Structural frame at the front of a 14.4 kg robotic mower; 20,000 a year. Datum: middle of the front axle; x sideways, y rearward, z up, in mm.

- Two wheel drives, laid in from above: cans 49 in diameter from x ±45 to ±149, a 50 square flange to ±161, then a 36 barrel. Trunnions, 10 in diameter, at x ±56, y ±27 to ±36. Each drive swings 3° down at its outer end.
- Saddles over the barrels: screws at (±175, ±27)
- Electronics tub on top, z 0: screws at (±117.5, 41), (±12, −16), (±12, 41)
- Nose shell: (±128, −132, 35.5), (±160, −62, 87.5)
- Bumper, sliding 6: guides at (±60, −190), (±165, −156); springs at (±25, −203, −14.5); magnets at (±112, −180), with a Hall switch over the path of each at (±112, −173)
- Battery 120 × 78 × 54, changed from below, centred at y −97; its lead goes up to the tub at (76, −97)
- Battery hatch, z −29.9: screws at (±96, −132), (±96, −62), (±52, −150), (±52, −44)
- A hold for one hand, carrying 141 N
- Wheel-arch walls: posts at (±179, −96, 13.5), (±179, 40, 13.5)
- Shock per wheel: 212 N up at x ±219 and 148 N sideways at z −112.5; 12 N·m per drive
- Wet grass and hose water

Everything at the front meets here, so I make one moulding of PP with 30 percent glass: stiff, and indifferent to water.

A 3 mm plate lies at axle height. Two troughs hang from it, with floors 31.5 mm below the axle, so the flange still clears when a drive drops. Their deep walls also stiffen the plate. Three slots in each floor let water out.

The 12 N·m act across trunnions 63 mm apart, which is 190 N up on one and down on the other. Each seat therefore has screw bosses on both sides for a cap. The wheel shock lifts each saddle with up to (212 × 163 + 148 × 112.5) / 119 = 430 N, shared by two bosses with ribs to the trough.

The battery bay is a box open below. The hand pocket, 90 × 22 mm and 23 mm deep, opens downward too. Troughs, bay, pocket and hollow nose posts all open up or down, so the mould needs no slides.

CAD program (build123d, mm):

```python
"""Front frame. Carries the two drives in drained troughs, the battery in its bay, the bumper, the nose and the tub.

Here z = 0 is the lawn, 112.5 below the front axle. A cartridge is the barrel of a drive, and a clamp is the saddle over it."""

import math
from build123d import *

WALL = 3.0
DRAFT = 1.0
ROUND, THIN_ROUND = 1.5, 1.2                  # inside corners between walls, and between thin walls
SHUT_OFF = 3.0                                # degrees that an edge leans where the mould's halves shut on each other beside it
BOSS, PILOT, CLEAR = 8.6, 3.3, 4.6            # for 4.2 thread-forming screws
SMALL_BOSS = 6.0
SMALL_PILOT = 2.3
WHEEL_R = 112.5
WHEEL_X = 195.0
AXLE_Z = WHEEL_R
BUMPER_TOP = 108.0
BUMPER_FOOT = (92.0, 83.0)
BUMPER_TRAVEL = 6.0
BUMPER_GUIDES = [(60.0, -190.0), (165.0, -156.0)]
BUMPER_SPRING_X, BUMPER_SPRING_Z, BUMPER_SPRING_Y, BUMPER_MAGNET = 25.0, 98.0, (-232.0, -203.0), (112.0, -180.0, 115.8)
BUMPER_HALL_GAP = 5.3
FLANGE_T = 5.0
CARTRIDGE_D = 36.0
CARTRIDGE_X = 156.0
SWING_X, SWING, SWING_D, SWING_Y, SWING_SCREW = 56.0, 3.0, 10.0, (26.8, 36.0), 11.0   # trunnions: place, degrees, diameter, shoulder and tip; half the pitch of a cap's screws
FRAME = [(80, -203, 60), (184, -167, 15), (188, -120, 30), (188, 50, 4)]
TROUGH, TROUGH_Z, TROUGH_DRAINS = (39.0, 163.5, 27.0), 81.0, (60.0, 105.0, 148.0)   # its ends and half width; its floor
BAY = (86.0, -140.0, -54.0)
BAY_Z = 84.0
BAY_TOP = 146.0
HATCH_Z = 82.6
HATCH_SCREWS = [(96.0, -132.0), (96.0, -62.0), (52.0, -150.0), (52.0, -44.0)]
BATTERY_LEAD = (76.0, -97.0)
NOSE_POSTS = [(128.0, -132.0, 148.0), (160.0, -62.0, 200.0)]
HANDLE, HANDLE_Y = (90.0, 22.0, 20.0), -160.0
CLAMP_X, CLAMP_Y, TUB_FEET, FOOT_SOCKET = 175.0, 27.0, [(117.5, 41.0), (12.0, -16.0), (12.0, 41.0)], 4.0
HOUSING_SCREWS = [(179.0, -96.0), (179.0, 40.0)]
HOUSING_SEAT = 126.0
GROMMET_HOLE = 12.0
HALL_SENSOR = (1.5, -4.5)
HALL_SCREW = -8.5
HALL_PEG = 10.0
HALL_POST = 7.0


def lean(height, draft=DRAFT):
    return abs(height) * math.tan(math.radians(draft))


def both(places):
    """Each place and its mirror image across the mower's middle."""
    return [(side * x, *rest) for x, *rest in places for side in (1, -1)]


def whole(half):
    """The full outline of a left half, anticlockwise."""
    return [*half, *((-x, *rest) for x, *rest in half[::-1] if x)]


def oblong(x0, x1, y0, y1, r=0):
    return [(x0, y0, r), (x1, y0, r), (x1, y1, r), (x0, y1, r)]


def outline(corners, grow=0.0, z=0.0):
    """A closed wire through anticlockwise corners (x, y, radius), grown all round."""
    points, runs = [Vector(x, y, z) for x, y, _ in corners], []
    for k, p in enumerate(points):
        u, v = (p - points[k - 1]).normalized(), (points[(k + 1) % len(points)] - p).normalized()
        turn = math.atan2(u.cross(v).Z, u.dot(v))
        out = (u + v).normalized().cross(Vector(0, 0, 1))
        p, r = p + out * (grow / math.cos(turn / 2)), corners[k][2] and max(corners[k][2] + grow * math.copysign(1, turn), 0.5)
        back = r * abs(math.tan(turn / 2))
        runs.append((p - u * back, p - out * math.copysign(r / math.cos(turn / 2) - r, turn), p + v * back) if r else (p,))
    edges = []
    for k, run in enumerate(runs):
        edges += [Edge.make_three_point_arc(*run)] if len(run) == 3 else []
        edges.append(Edge.make_line(run[-1], runs[(k + 1) % len(runs)][0]))
        assert (edges[-1] % 0).dot(points[(k + 1) % len(runs)] - points[k]) > 0, f"the radii at {corners[k]} overlap"
    return Wire(edges)


def stack(corners, levels):
    """A solid through one outline at levels (z, grown by)."""
    return Solid.make_loft([outline(corners, grow, z) for z, grow in levels], ruled=True)


def prism(corners, z0, z1, grow=0.0, draft=DRAFT):
    """An outline drawn from z0 to z1, narrowing by the draft on the way."""
    if not draft:
        return Solid.extrude(Face(outline(corners, grow, z0)), (0, 0, z1 - z0))
    return stack(corners, [(z0, grow), (z1, grow - lean(z1 - z0, draft))])


def slot(length, width, x=0.0, y=0.0):
    """The corners of a round-ended slot along x."""
    return oblong(x - length / 2, x + length / 2, y - width / 2, y + width / 2, width / 2 - 0.1)


def post(x, y, z0, z1, d, draft=DRAFT):
    """A round pin of diameter d at z0 that narrows toward z1."""
    foot = Plane((x, y, z0), z_dir=(0, 0, z1 - z0))
    return Solid.make_cone(d / 2, d / 2 - lean(z1 - z0, draft), abs(z1 - z0), foot) if draft else Solid.make_cylinder(d / 2, abs(z1 - z0), foot)


def rod(start, end, d):
    way = Vector(end) - Vector(start)
    return Solid.make_cylinder(d / 2, way.length, Plane(start, z_dir=way))


def across(corners, x0, x1, grow=0.0, draft=0.0):
    """An outline of (y, z, radius) drawn along x."""
    return Plane.YZ * prism(corners, x0, x1, grow, draft)


def flip(shape):
    return shape.mirror(Plane.YZ)


def pair(shape):
    return [shape, flip(shape)]


def join(*shapes):
    add(list(shapes), clean=False)


def cut(*shapes):
    add(list(shapes), mode=Mode.SUBTRACT, clean=False)


def keep(shape):
    add(shape, mode=Mode.INTERSECT, clean=False)


def common(a, b):
    return Compound(a.intersect(b).solids())


def inside_corners(shape, least=40.0):
    """The edges where two faces meet in a hollow corner that turns by more than this angle."""
    sides = {}
    for face in shape.faces():
        for edge in face.edges():
            sides.setdefault(edge, []).append((face.normal_at(edge @ 0.5), edge % 0.5))
    turn = lambda a, b: a[0].cross(b[0]).dot(a[1])
    return [edge for edge, faces in sides.items() if len(faces) == 2 and turn(*faces) < -math.sin(math.radians(least))]


def blunted(solid, end, r):
    """With the edge of its upper (end = 1) or lower (-1) face rounded."""
    return solid.fillet(r, solid.faces().sort_by(Axis.Z)[-(end > 0)].edges())


def pilot_hole(x, y, mouth, end, d=PILOT):
    """The drafted hole in which a screw forms its thread."""
    return post(x, y, mouth - math.copysign(0.5, end - mouth), end, d + 0.1, 0.55)


def bosses(places, tip, root, d=BOSS, pilot=PILOT, floor=1.0):
    """Screw bosses from their tips into the wall at root; the pilot hole ends floor short of it."""
    way = math.copysign(1, root - tip)
    join(*(post(x, y, root, tip, d + 2 * lean(root - tip, 0.6), 0.6) for x, y in places))
    cut(*(pilot_hole(x, y, tip, root - way * floor, pilot) for x, y in places))


def holes(places, z0, z1, d):
    cut(*(post(x, y, z0, z1, d, 0) for x, y in places))


def rib(a, b, root, tip, t=1.8):
    """A drafted rib from point a to point b of the plan."""
    run = Vector(*b) - Vector(*a)
    return prism(oblong(0, run.length, -t / 2, t / 2), root, tip, 0, 0.6).moved(Location((*a, 0), math.degrees(math.atan2(run.Y, run.X))))


def hall_posts(at, wall=HALL_POST):
    """The boss and the peg that carry a Hall board this far off a wall; at is the board's place. A boss that is longer runs on through the wall."""
    root, foot = -HALL_POST - 1.2, -wall - 1
    join(*(at * post(HALL_SCREW, 0, foot, end, SMALL_BOSS + 0.2, 0.6) for end in (0, root)), at * post(HALL_PEG, 0, foot, 0, 4.2, 0.6), at * post(HALL_PEG, 0, 0, 2.5, 2.3, 0))
    cut(at * post(HALL_SCREW, 0, 1, -HALL_POST, SMALL_PILOT, 0))


def hall_at(x, y, z, hanging=False):
    """The place of a Hall board whose switch lies at x, y."""
    return Location((x, y, z), (180 * hanging, 0, 0)) * Pos(-HALL_SENSOR[0], -HALL_SENSOR[1])


BUMPER_HALLS = [hall_at(x, y + BUMPER_TRAVEL + 1, AXLE_Z + BUMPER_HALL_GAP) for x, y, _ in both([BUMPER_MAGNET])]   # 4 mT at rest, 60 pushed
SWING_CAPS = [(x, i * (sum(SWING_Y) / 2 + 0.4)) for x in (SWING_X, -SWING_X) for i in (1, -1)]
SWING_SCREWS = [(x + i * SWING_SCREW, y) for x, y in SWING_CAPS for i in (1, -1)]


def bay_outline():
    return oblong(-BAY[0], BAY[0], BAY[1], BAY[2], 8)


def tower(x, y, z, grow=0.0):
    """A hollow post of the frame that carries the nose; grow is negative for its inside."""
    return post(x, y, z + grow, AXLE_Z - 1 + 2 * grow, 16.6 + 2 * grow, -1.2)


def frame_bounds(grow=0.0):
    """The frame's outline, drawn away from its plate's underside; below it, it trims the open ends of the cartridges' slots."""
    under = AXLE_Z - WALL
    return stack(whole(FRAME), [(under - 35, grow - lean(35, SHUT_OFF)), (under, grow), (under + 100, grow - lean(100))])


SLOT_END = FRAME[2][0] - 1.1   # at its floor
SLOT_Z = AXLE_Z - (SLOT_END - SWING_X) * math.tan(math.radians(SWING)) - CARTRIDGE_D / 2 + lean(SLOT_END - CARTRIDGE_X - FLANGE_T)   # the cartridge drops onto this floor


def trough_rooms(grow=0.0, top=AXLE_Z + 1):
    """The hollows in which the left drive swings: the trough, the open-ended slot of the cartridge, and the seats of the trunnions."""
    inner, outer, half = TROUGH
    trough = blunted(prism(oblong(inner, outer, -half, half, 4), top, TROUGH_Z - grow, grow, 0.65), -1, WALL + grow)
    side, reach = CARTRIDGE_D / 2 + 0.4 + grow, SWING_Y[1] + 0.6 + grow
    slot_room = across(whole([(side - 6 - grow * 0.6, SLOT_Z - grow, WALL + grow), (side - 0.3, SLOT_Z + 6 - grow * 0.4, WALL + grow), (side, top, 0)]), outer - 3, WHEEL_X)
    seats = common(rod((SWING_X, -reach - 1, AXLE_Z), (SWING_X, reach + 1, AXLE_Z), SWING_D + 0.2 + 2 * grow), prism(oblong(SWING_X - 12, SWING_X + 12, -reach, reach), top, AXLE_Z - 12, 0, 2))
    return [trough, slot_room, seats]


def grip(grow=0.0):
    """The finger pocket of the carrying handle, open downward."""
    shape = oblong(-HANDLE[0] / 2, HANDLE[0] / 2, HANDLE_Y - HANDLE[1] / 2, HANDLE_Y + HANDLE[1] / 2, 8)
    return stack(shape, [(AXLE_Z - WALL + grow * 0.4, grow), (AXLE_Z + HANDLE[2] - 3 + grow * 0.4, grow - 1), (AXLE_Z + HANDLE[2] + grow, grow * 0.4 - 4)])


under = AXLE_Z - WALL
with BuildPart() as frame:
    # The plate, and the walls of troughs, battery bay, carrying handle and the posts for the nose
    *walls, seats = trough_rooms(WALL, AXLE_Z - 1)
    join(prism(whole(FRAME), under, AXLE_Z, 15, 0))
    for part in walls:
        join(*pair(part))
    join(blunted(prism(bay_outline(), under, BAY_TOP, 2.9, 0.6), 1, ROUND + WALL), prism(bay_outline(), under, BAY_Z, 2.9, 0.6))
    join(grip(2.6), *(tower(*at) for at in both(NOSE_POSTS)))
    fillet(ShapeList(inside_corners(frame.part)).filter_by_position(Axis.Z, under - 0.1, AXLE_Z + 0.1), ROUND)
    keep(frame_bounds())
    # The trunnions' seats, the ribs that tie the troughs across the middle, the bosses of the drives' caps and clamps, and the drains
    join(*pair(seats))
    inner, side = TROUGH[0], TROUGH[2] - 1
    tie = across(whole([(0.9, TROUGH_Z + 7, 0), (1.1, under + 0.05, THIN_ROUND), (3, under + 0.05, 0), (3, under + 1, 0)]), -inner, inner)   # rounded at its root
    join(Pos(0, side) * tie, Pos(0, -side) * tie, *pair(rib((21, -side), (21, FRAME[3][1] - 3), under + 1, AXLE_Z - 16, 2.2)))
    join(*(rib((x, i * (CARTRIDGE_D / 2 + 2)), (x, i * (CLAMP_Y - 3)), under + 1, AXLE_Z - 11, 2.2) for x in (CLAMP_X, -CLAMP_X) for i in (1, -1)))
    bosses([*SWING_SCREWS, *((x, i * CLAMP_Y) for x in (CLAMP_X, -CLAMP_X) for i in (1, -1))], AXLE_Z - 12, AXLE_Z - 1, floor=-2)
    for part in trough_rooms():
        cut(*pair(part))
    cut(*(prism(oblong(x - 6, x + 6, -16, 16, 5), TROUGH_Z - WALL - 1, TROUGH_Z + 1, 0, 0) for x, in both((x,) for x in TROUGH_DRAINS)))
    bosses(both(HOUSING_SCREWS), HOUSING_SEAT - 0.04, AXLE_Z - 1, floor=0.3)
    # Battery bay
    cut(blunted(prism(bay_outline(), BAY_Z, BAY_TOP - WALL, 0, 0.6), 1, ROUND))
    holes([BATTERY_LEAD], BAY_TOP - 5, BAY_TOP + 1, GROMMET_HOLE)
    bosses(both(HATCH_SCREWS), HATCH_Z, under + 1, floor=1.5)
    join(*(rib((x, y), (x, -40), AXLE_Z - 1, AXLE_Z + 12, 2.2) for x, y in both([(104, -156), (182, -112)])))
    join(rib((-183, -39), (183, -39), AXLE_Z - 1, AXLE_Z + 16, 2.2))
    # Carrying handle, posts for the nose, holes for the tub and the sockets that square it to the axle
    cut(grip())
    cut(*(blunted(tower(*at, -2.6), 1, THIN_ROUND) for at in both(NOSE_POSTS)))
    for x, y, z in both(NOSE_POSTS):
        holes([(x, y)], z - 4, z + 1, CLEAR)
    for x, y in both(TUB_FEET[:1]):
        socket = slot(BOSS + 2, BOSS + 0.1, x, y)
        join(prism(socket, AXLE_Z - 1, AXLE_Z + FOOT_SOCKET, 2.4))
        cut(stack(socket, [(AXLE_Z, 0), (AXLE_Z + FOOT_SOCKET - 0.8, 0.05), (AXLE_Z + FOOT_SOCKET + 0.1, 0.7)]))
    holes(both(TUB_FEET), under - 1, AXLE_Z + 1, CLEAR)
    # Guides and spring seats of the bumper, and its sensors
    for x, y in both(BUMPER_GUIDES):
        join(post(x, y, under + 1, BUMPER_TOP + 0.2, 13), post(x, y, under, BUMPER_TOP - WALL - 0.2, 8.6, 0), post(x, y, AXLE_Z - 1, AXLE_Z + 6, BOSS))
    cut(*(pilot_hole(x, y, z, under) for x, y in both(BUMPER_GUIDES) for z in (BUMPER_TOP - 4, AXLE_Z + 7)))
    seat = BUMPER_SPRING_Y[1]
    for x in (BUMPER_SPRING_X, -BUMPER_SPRING_X):
        join(prism(oblong(x - 6, x + 6, seat - 0.15, seat + 3.5), under, BUMPER_FOOT[0], 0, 0.6))
        join(across([(seat + 1, BUMPER_SPRING_Z - 3.2, 0), (seat + 1, BUMPER_SPRING_Z + 3.2, 0), (seat - 6, BUMPER_SPRING_Z + 2.6, 1), (seat - 6, BUMPER_SPRING_Z - 2.6, 1)], x - 0.8, x + 0.8))
    cut(*(prism(oblong(x - 5.8, x + 5.8, y - 5.8, y + 5.8 + BUMPER_TRAVEL, 5), under - 1, AXLE_Z + 1, 0, 0) for x, y, _ in both([BUMPER_MAGNET])))
    for at in BUMPER_HALLS:
        hall_posts(at, BUMPER_HALL_GAP)

result = frame.part
```
